- Holds one small thruster beside the outer wall of a satellite, firing parallel to that wall.
- The thruster's axis lies 80 mm above the wall.
- Thruster: M16 x 1 thread, 13 mm long, behind a 26 mm collar; a nut 24 mm across flats and 8 mm thick goes on from behind. Its valve reaches 40 mm back from the collar.
- The wall is a sandwich panel that can take M6 threaded inserts wherever they are wanted, on the valve's side of the collar.
- Thrust is 15 N. The thrust line may turn by 0.25 degrees at most under it.
- Launch: 4.5 g on a thruster of 150 g.
- Four a year.

Stiffness governs here, since 15 N at 80 mm is only 1.2 N m. In an upright 70 mm wide and 4 mm thick that makes 6 MPa, and the thrust line turns by about 0.16 degrees with the foot's bending included. A 3 mm sheet would turn more than twice as far and miss the limit.

One laser-cut blank of 5052 with a single bend does the job; this alloy takes the 6 mm inside radius without cracking. The upright is 105 mm tall, which leaves 25 mm above the thruster's axis for collar and nut. Its hole is 16.5 mm. The foot runs back 56 mm under the valve and has four 6.6 mm holes. The nearer pair lies 22 mm from the outer face, so the screw heads stay clear of the bend.

The part in build123d (millimetres):

```python
"""Thruster angle."""

from build123d import *

CLEAR = {3: 3.4, 4: 4.5, 5: 5.5, 6: 6.6, 8: 9, 12: 13}  # clearance holes
BRACKET_T, BRACKET_R = 4, 6  # the sheet's thickness and its inside bend radius
THRUSTER_THREAD = (16, 13)
THRUSTER_H = 80
THRUSTER_ANGLE = (56, 105, 70)


def bores(*holes):
    """Cutters for holes given as (mouth, direction, diameter, depth)."""
    return [Solid.make_cylinder(d / 2, depth, Plane(at, z_dir=way)) for at, way, d, depth in holes]


def strip(line, thickness, width, *holes, radius=BRACKET_R):
    """Bent sheet: its middle line lies in XY, and it is width wide about z = 0."""
    with BuildPart() as part:
        with BuildSketch():
            with BuildLine():
                FilletPolyline(*line, radius=radius + thickness / 2)
            trace(line_width=thickness)
        extrude(amount=width / 2, both=True, dir=(0, 0, 1))
        if holes:
            add(bores(*holes), mode=Mode.SUBTRACT)
    return part.part


def angle_line(foot, height, _):
    """The upright's outer face lies on x = 0, the foot runs toward -x."""
    return [(-foot, BRACKET_T / 2), (-BRACKET_T / 2, BRACKET_T / 2), (-BRACKET_T / 2, height)]


def angle_screws(foot, _, width, overhang=0):
    return [(x, s * (width / 2 - 12)) for x in (10 - foot, -22 - overhang) for s in (-1, 1)]


size = THRUSTER_ANGLE
at = THRUSTER_H
hole = THRUSTER_THREAD[0] + 0.5
overhang = 0

result = strip(angle_line(*size), BRACKET_T, size[2], ((0, at, 0), (-1, 0, 0), hole, BRACKET_T), *[((x, 0, z), (0, 1, 0), CLEAR[6], BRACKET_T) for x, z in angle_screws(*size, overhang)])
```
